Please design the pinion that drives a servo's output gear. It is the most heavily loaded small gear in the box: at stall the output gives 2.94 N m, and this pinion passes about 1.0 N m.

Measure from its upper end, downward.

- Output gear: 32 teeth, module 0.5, no shift, 20-degree pressure angle, at 10.75 mm centres, face from 2.7 to 6.7 mm. The ratio is 3.2:1.
- Fixed pin: 2.01 mm, hardened; the pinion turns freely on it.
- Input wheel: 2.2 mm thick, from 0.2 to 2.4 mm, 12.6 mm across its tooth roots. It rides on this pinion and takes its torque to it. Its hole will be cut to suit you, and it will be hardened.
- End faces: a bush at -0.1 mm and another gear at 6.9 mm.

Grease lubrication, reversing duty, up to about 220 rpm. Yearly need: 30,000.

The ratio gives 10 teeth. The tooth force is 2.94 / 0.008 = 370 N on a 4 mm face, and I estimate 2,200 MPa on the flanks at stall, so this is 16MnCr5, case-hardened.

The centres are 0.25 mm over standard. A profile shift of +0.5 takes that up, keeps ten teeth from being undercut, and raises the root to 4.25 mm. That leaves 1.1 mm of steel round the 2.03 mm bore. The teeth are thinned by 0.02 mm for backlash.

I turn the blank from bar and hob it over its whole 6.8 mm, with nothing in the hob's way. Over the first 2.4 mm the blank is 5.6 mm across, so the teeth come out short. These short teeth carry the wheel and drive it positively, so the press only has to hold it in place. It can be as light as 0.01 mm, which suits a hardened hole. The full teeth behind them form the wheel's shoulder and run 4.4 mm, past both ends of the output gear's face.

CAD program (CadQuery, mm):

```python
"""Third pinion. Z runs downward from its upper end."""

from math import acos, cos, degrees, pi, radians, sin, tan
import cadquery as cq


class Gear:
    def __init__(self, module, teeth, shift, tip_d, thinned=0):
        self.module = module
        self.teeth = teeth
        self.shift = shift
        self.tip_d = tip_d
        self.thinned = thinned  # the backlash of its mesh, all taken off the pinion

    @property
    def root_d(self):
        return self.module * (self.teeth + 2 * self.shift - 2.5)


THIRD_PINION = Gear(0.5, 10, 0.5, 6.4, 0.02)
PRESSURE_ANGLE = 20
THIRD_FACE = 2.2
THIRD_L = 6.8
THIRD_HUB = 0.2  # the input wheel begins this far below the upper end
THIRD_STUB = 5.6
STUB_EDGE = 0.2
PIN_BORE = 2.03


def polar(radius, angle):
    return radius * cos(radians(angle)), radius * sin(radians(angle))


def flank(gear):
    """Radius and angle from the tooth's middle at the root, and at foot, middle and tip of the involute."""
    alpha = radians(PRESSURE_ANGLE)
    pitch_r = gear.module * gear.teeth / 2
    foot = pitch_r * cos(alpha)
    half = (gear.module * (pi / 2 + 2 * gear.shift * tan(alpha)) - gear.thinned) / (2 * pitch_r) + tan(alpha) - alpha
    radii = [foot, (3 * foot + gear.tip_d) / 5, gear.tip_d / 2]
    points = [(r, degrees(half - tan(acos(foot / r)) + acos(foot / r))) for r in radii]
    flare = degrees(gear.module / 5 / foot)  # the root fillet as a straight line
    return [(gear.root_d / 2, points[0][1] + flare), *points]


def teeth(gear):
    """An involute outline with a tooth on +X."""
    root, foot, middle, tip = flank(gear)
    step = 360 / gear.teeth
    outline = cq.Workplane("XY").moveTo(*polar(root[0], -root[1]))
    for k in range(gear.teeth):
        a = k * step
        outline = (
            outline.lineTo(*polar(foot[0], a - foot[1]))
            .threePointArc(polar(middle[0], a - middle[1]), polar(tip[0], a - tip[1]))
            .threePointArc(polar(tip[0], a), polar(tip[0], a + tip[1]))
            .threePointArc(polar(middle[0], a + middle[1]), polar(foot[0], a + foot[1]))
            .lineTo(*polar(root[0], a + root[1]))
            .threePointArc(polar(root[0], a + step / 2), polar(root[0], a + step - root[1]))
        )
    return outline.close()


def half_section(points):
    """Half the section of a round piece, from (diameter, z) corners."""
    return cq.Workplane("XZ").polyline([(d / 2, z) for d, z in points]).close()


gear = THIRD_PINION
length = THIRD_L
stub_d = THIRD_STUB
stub_l = THIRD_HUB + THIRD_FACE

outside = gear.tip_d + 1
around_stub = half_section(
    [(stub_d - 2 * STUB_EDGE, 0), (stub_d, STUB_EDGE), (stub_d, stub_l), (outside, stub_l), (outside, 0)]
).revolve(360, (0, 0), (0, 1))

result = (
    teeth(gear)
    .extrude(length)
    .cut(around_stub)
    .faces(">Z")
    .workplane(origin=(0, 0, 0))
    .hole(PIN_BORE)
)
```
